- Side plate of a bin-lift carriage that runs in two upright channel posts; one per side, 240 a year.
- Datum: the post's centreline, and the top of the lower fork's beams.
- Rollers: 72 mm, on 24 mm studs, about 230 and 730 mm up. They run in a 74 mm wide channel.
- Fork beams: 60 mm square, centred 95 and 250 mm forward, with tops at 0 and 1,000 mm. They butt against the inner face.
- A lifting chain's bracket is welded at 40 mm up, to the inner face and to a rear edge 50 mm behind the centreline.
- Load: half of a 500 kg bin, 675 mm behind the centreline, on either fork.
- Room: 15 mm from the beams' ends to the post's flanges; a fixed cross member begins 330 mm forward.
- Mud and rain.

One plate ties rollers, chain and both forks together. The laser cut places the rollers' holes and the rear edge that the chain's bracket meets. Nothing on the plate marks the beams' places or the bracket's height, so a welding jig sets those. It is 10 mm S355, which leaves 5 mm to the post's flanges.

The shape is a C. A spine 95 mm wide carries the rollers, and an arm at each level reaches 292 mm forward to hold two beams. That stays 38 mm clear of the cross member. Half a bin bends the spine with 2,450 N x 0.675 m = 1.65 kNm. Through a stud hole the section modulus is 14.8 cm³, which gives 112 MPa. Large radii lead the arms into the spine.

The rollers have 2 mm of play in the channel. The load tips the carriage backward, so the lower hole sits 0.95 mm forward and the upper one 0.95 mm back. The plate then hangs upright. Its long edges are brushed to 0.3 mm for hands.

The part in CadQuery (millimetres):

```python
"""Carriage plate, drawn in the vehicle's coordinates: y forward, z up from the ground.
The brief's datum lies at y = -1995, z = 860; x = 0 is the middle of the plate's thickness."""

import cadquery as cq

MAST = (90, 55, 8)
MAST_Y = -1995
MAST_BACK = MAST_Y - MAST[0] / 2
BEAM = (60, 60, 6)
FORK_Z = 860
FORK_LEVELS = 1000
FORK_BEAM_Y = (-1900, -1745)
CARRIAGE_T = 10
MAST_ROLLER = (72, 29, 24)
MAST_ROLLERS = [(MAST_Y + 0.95, 1090), (MAST_Y - 0.95, 1590)]  # the load holds the lower on the post's front flange and the upper on its back one
EDGE_BREAK = 0.3  # on the cut edges of large sheet pieces that hands meet


def outline(*corners):
    """A polygon; a corner (x, y, r) is rounded with r."""
    points = [corner[:2] for corner in corners]
    flat = cq.Sketch().polygon(points + points[:1])
    for x, y, radius in (corner for corner in corners if len(corner) == 3):
        flat = flat.vertices(cq.selectors.NearestToPointSelector((x, y, 0))).fillet(radius).reset()
    return flat


def make_carriage_plate():
    back, front, nose = MAST_BACK - 5, MAST_Y + MAST[0] / 2, FORK_BEAM_Y[1] + 42
    low, high = FORK_Z - BEAM[1] - 10, FORK_Z + FORK_LEVELS + 10
    lower = [(back, low, 10), (nose, low, 10), (nose, FORK_Z + 10, 10), (front + 60, FORK_Z + 30, 60), (front, FORK_Z + 220, 200)]
    upper = [(front, high - 300, 200), (front + 60, high - 100, 60), (nose, high - 80, 10), (nose, high, 10), (front, high, 40), (back, high - 200, 100)]
    rollers = (
        cq.Workplane("YZ")
        .pushPoints(MAST_ROLLERS)
        .circle((MAST_ROLLER[2] + 0.3) / 2)
        .extrude(CARRIAGE_T, both=True)
    )
    return (
        cq.Workplane("YZ")
        .placeSketch(outline(*lower, *upper))
        .extrude(CARRIAGE_T / 2, both=True)
        .faces("<X or >X")
        .edges()
        .chamfer(EDGE_BREAK)
        .cut(rollers)
    )


result = make_carriage_plate()
```
